The steering axle beam of a powered skateboard truck carries a wheel motor at each end; 3,000 are needed a year, for wet roads. Take the kingpin's centre as origin, x along the axle, y toward the pivot and z along the kingpin, away from the deck. A 9.53 mm kingpin passes through, with a 25 mm bushing on each side; a cup at y 46 takes a 12 mm ball-ended pin; motor shaft stubs of 12.97 mm enter 41 mm deep from x ±76 at y −23, each with a flat toward −z at x ±58 for an M4 set screw. Four 2.2 mm leads from each stub leave straight toward the deck, which is 40° from −z toward +y as the kingpin leans, at x ±27 through a 9 mm boot. The beam swings 20° each way to a stop, must tip off over the kingpin for service, and takes 1.5 kN a wheel, 108 mm from the middle.

At the lead outlets the moment is 1,500 N × 81 mm = 121 N·m. The section there, less its bore and outlet, has a modulus of about 1,100 mm³, which gives 110 MPa. A356 in temper T6 yields at 165 or more, so the beam is gravity die-cast in that alloy and bought in that temper. The bar is an ellipse about 24 mm across at the middle and slimmer toward the ends, as the moment falls.

The eye is the steering stop: a 12 mm hole in a 5 mm web meets the kingpin at 20°. It is drawn out 5 mm toward the pivot, so that the beam can draw back and tip off. Recesses 2 mm deep centre the bushings.

Each end is bored 13 mm, 43 deep, for a bonded shaft; a 10 mm bore between them leads the wires to the outlets. Kingpin eye, axle and pivot pin share one parting plane.

The model, in CadQuery:

```python
"""Hanger."""

from math import copysign, radians, sqrt, tan
import cadquery as cq

STOCK = 0.5  # machining stock on cast faces
PIVOT_ANGLE = 40
EYE_TO_AXLE = 23
HANGER_HALF, YOKE_HALF, EYE_HALF, SEAT_HALF = 76, 10.3, 2.5, 4.5
EYE_HOLE, EYE_SLOT = 12, 5  # the eye is drawn out toward the pivot, so that the hanger tips off over the kingpin
BAR = [(0, 2.5, 12.3, 12), (22, 2.4, 12.1, 11.7), (47, 2, 11.5, 10.6), (73, 1.2, 10.8, 9.8)]  # x, offset from the axle, half width, half height
YOKE = [(10, 32, 2), (33.5, -14.5, 24), (52, -19, 1), (52, -28, 1)]
POCKET_FLOOR = [(0, 37.5, 8), (21, -8.4, 4), (15.3, -14.4, 4)]
POCKET_MOUTH = [(0, 39.5, 9), (22.6, -9.5, 6), (16.5, -20.5, 6)]
NOSE_D, NOSE_END = 22, 39
PIVOT_D = 12
PIVOT_BALL = 46
BUSHING_D = 25
LEADS_HOLE = 9
OUTLET_X = 27
OUTLET_SEAT = 10
OUTLET_SPOT = 11.2
AXLE_BORE, AXLE_DEPTH, WIRE_BORE, SET_SCREW_X, SET_SCREW_SEAT = 13, 43, 10, 58, -12
SIDES = (1, -1)


def outline(corners, z=0, inset=0, same_radii=False):
    """A rounded outline at height z, moved inward by inset. The half given is mirrored about x = 0."""
    corners = [*corners, *[(-x, y, r) for x, y, r in corners[::-1] if x]]
    arcs = []
    for a, b, c in zip(corners[-1:] + corners[:-1], corners, corners[1:] + corners[:1]):
        u = (cq.Vector(*b[:2]) - cq.Vector(*a[:2])).normalized()
        v = (cq.Vector(*c[:2]) - cq.Vector(*b[:2])).normalized()
        turn, fold = u.cross(v).z, 1 + u.dot(v)
        point = cq.Vector(*b[:2]) + cq.Vector(u.y + v.y, -u.x - v.x) * (inset / fold)
        radius = b[2] if same_radii else max(b[2] + inset * copysign(1, turn), 0.5)
        reach = radius * abs(turn) / fold  # from the corner to the ends of its arc
        middle = point + (v - u).normalized() * (radius * (1 / sqrt(fold / 2) - 1))
        arcs.append((point - u * reach, middle, point + v * reach))
    wire = cq.Workplane("XY", origin=(0, 0, z)).moveTo(arcs[0][0].x, arcs[0][0].y)
    for start, middle, end in reversed(arcs):
        wire = wire.lineTo(end.x, end.y).threePointArc((middle.x, middle.y), (start.x, start.y))
    return wire.close().val()


def between(*wires, ruled=True):
    """A loft through placed wires."""
    return cq.Workplane(obj=cq.Solid.makeLoft(list(wires), ruled))


def turned(*profile):
    """A body of revolution about z from (radius, z)."""
    return cq.Workplane("XZ").polyline(profile).close().revolve(360, (0, 0, 0), (0, 1, 0))


def boss(radius, tip, root, draft=2):
    """A round boss or core pin that grows from its tip to its root."""
    return turned((0, tip), (radius, tip), (radius + abs(root - tip) * tan(radians(draft)), root), (0, root))


def ball_ended(radius, root, centre):
    """A pin along +z that ends in a half ball."""
    return (
        cq.Workplane("XZ")
        .moveTo(0, root)
        .lineTo(radius, root)
        .lineTo(radius, centre)
        .tangentArcPoint((0, centre + radius), relative=False)
        .close()
        .revolve(360, (0, 0, 0), (0, 1, 0))
    )


hanger = between(
    *[
        cq.Workplane("YZ", origin=(x, -EYE_TO_AXLE - offset, 0)).ellipse(wide, high).val()
        for x, offset, wide, high in [*[(-x, *rest) for x, *rest in BAR[:0:-1]], *BAR]
    ],
    ruled=False,
)

# flared ends, with stock for facing
flare = (
    cq.Workplane("XY", origin=(0, -EYE_TO_AXLE, 0))
    .moveTo(HANGER_HALF - 1.5, 12.6)
    .lineTo(HANGER_HALF + 2 * STOCK, 12.6)
    .lineTo(HANGER_HALF + 3 * STOCK, 0)
    .lineTo(HANGER_HALF - 9, 0)
    .lineTo(HANGER_HALF - 9, 9)
    .radiusArc((HANGER_HALF - 1.5, 12.6), -9)
    .close()
    .revolve(360, (0, 0, 0), (1, 0, 0))
)
hanger = hanger.union(flare).union(flare.mirror("YZ"))

for s in SIDES:
    levels = [(0, 0), (4, 0.25), (7.5, 0.8), (9.5, 1.9), (YOKE_HALF, 3.2)]
    hanger = hanger.union(between(*[outline(YOKE, s * z, inset, same_radii=True) for z, inset in levels], ruled=False))

# nose and pivot pin
nose = turned(
    (0, 18), (8, 18), (NOSE_D / 2, 28), (NOSE_D / 2, NOSE_END - 0.8),
    (NOSE_D / 2 - 0.8, NOSE_END - 0.3), (PIVOT_D / 2, NOSE_END), (0, NOSE_END),
)
pin = ball_ended(PIVOT_D / 2, NOSE_END, PIVOT_BALL)
for body in (nose, pin):
    hanger = hanger.union(body.rotate((0, 0, 0), (1, 0, 0), -90))

# bosses for the set screws
for s in SIDES:
    hanger = hanger.union(boss(3.8, SET_SCREW_SEAT, -6, 10).translate((s * SET_SCREW_X, -EYE_TO_AXLE, 0)))

hanger = hanger.cut(between(outline(POCKET_FLOOR, SEAT_HALF), outline(POCKET_MOUTH, 12.5)))
hanger = hanger.cut(between(outline(POCKET_FLOOR, -13, -0.6), outline(POCKET_FLOOR, -SEAT_HALF)))
for s in SIDES:  # bushing seats
    hanger = hanger.cut(boss(BUSHING_D / 2 + 0.2, s * EYE_HALF, s * (SEAT_HALF + 0.5), 20))

hanger = hanger.intersect(cq.Workplane("XY").box(2 * HANGER_HALF, 200, 50))
hanger = hanger.cut(
    cq.Workplane("XY", origin=(0, EYE_SLOT / 2, 0))
    .slot2D(EYE_SLOT + EYE_HOLE, EYE_HOLE, 90)
    .extrude(SEAT_HALF, both=True)
)

seat = HANGER_HALF - AXLE_DEPTH
bore = turned(
    (0, -1), (WIRE_BORE / 2, -1), (WIRE_BORE / 2, seat - 0.9), (AXLE_BORE / 2, seat),
    (AXLE_BORE / 2, HANGER_HALF - 0.4), (AXLE_BORE / 2 + 1, HANGER_HALF + 0.6), (0, HANGER_HALF + 0.6),
)
for s in SIDES:
    hanger = hanger.cut(bore.rotate((0, 0, 0), (0, 1, 0), s * 90).translate((0, -EYE_TO_AXLE, 0)))

hanger = hanger.cut(
    cq.Workplane("XY")
    .pushPoints([(s * SET_SCREW_X, -EYE_TO_AXLE) for s in SIDES])
    .circle(2)
    .extrude(-15)
)

outlet = (
    cq.Workplane("XY")
    .circle(LEADS_HOLE / 2)
    .extrude(OUTLET_SEAT)
    .faces(">Z")
    .workplane()
    .circle(OUTLET_SPOT / 2)
    .extrude(OUTLET_SEAT)
    .rotate((0, 0, 0), (1, 0, 0), 180 + PIVOT_ANGLE)
)
for s in SIDES:
    hanger = hanger.cut(outlet.translate((s * OUTLET_X, -EYE_TO_AXLE, 0)))

result = hanger
```
